In a robot's lifting gearbox, two large idler gears each turn on a fixed axle. Design that axle; 1,600 are needed yearly.

Datum is the upper face of the aluminium base plate.
- The base has a round seat, 17.04 mm in diameter and 5.5 mm deep, with an M10 thread below it on the same axis.
- The gear runs on two stacked ball bearings, 17 × 30 × 7 mm. Their inner rings measure 21.2 mm outside.
- The lower bearing's underside must sit 3 mm above the datum, so that the gear lines up with its mates.
- One M10 screw with a 20 mm washer comes from above and must hold axle and inner rings together.
- Radial load 350 N, midway up the bearings. Speed 33 rpm, greased, closed housing.

The axle must locate on the base, set the gear's height and clamp two inner rings with one screw. I turn it from 11SMnPb30, a free-cutting steel. The inner rings don't rotate on it, so it needs no hardening.

It is 17 mm in diameter and 21.65 mm long. The lowest 5 mm enter the 5.5 mm seat and leave 0.5 mm at the bottom, so the collar lands on the base. This collar is 3 mm high, which sets the gear's height. Its 21 mm diameter supports the inner ring and stays clear of the outer one.

Above it, 13.65 ± 0.05 mm of shaft carry both bearings and end just below the upper ring's top. A shaft of 14 mm, level with the rings, wouldn't surely clamp them: each may be 0.12 mm narrow, which leaves 13.76 mm for the pair, and the washer would press on the shaft and not on the rings. At its longest, 13.7 mm, the shaft still ends 0.06 mm below the narrowest pair. An 11 mm bore passes the M10 screw.

The load acts 10 mm above the base. On the tube of 17 by 11 mm that makes 350 × 10 / 398 = 9 MPa. Chamfers of 0.5 mm lead into seat and bearings.

CAD program (build123d, mm):

```python
"""Gear axle. Its lower end is z = 0; the base's upper face, the datum, is z = 5."""

from build123d import *

UP = (Align.CENTER, Align.CENTER, Align.MIN)
CLEAR = {3: 3.4, 4: 4.5, 5: 5.5, 6: 6.6, 8: 9, 10: 11}
LEAD_IN = 0.5
B6903 = (17, 30, 7)
GEAR_AXLE_SPIGOT, GEAR_AXLE_COLLAR = 5, (21, 3)
GEAR_AXLE_SHORT = 0.35  # the shaft above the collar, 13.65 +-0.05, ends below even the narrowest pair of rings, so the washer clamps them
GEAR_AXLE_LENGTH = GEAR_AXLE_SPIGOT + GEAR_AXLE_COLLAR[1] + 2 * B6903[2] - GEAR_AXLE_SHORT

with BuildPart() as axle:
    Cylinder(B6903[0] / 2, GEAR_AXLE_LENGTH, align=UP)
    chamfer(axle.edges().filter_by(GeomType.CIRCLE), LEAD_IN)
    with Locations((0, 0, GEAR_AXLE_SPIGOT)):
        Cylinder(GEAR_AXLE_COLLAR[0] / 2, GEAR_AXLE_COLLAR[1], align=UP)
    Hole(CLEAR[10] / 2)

result = axle.part
```
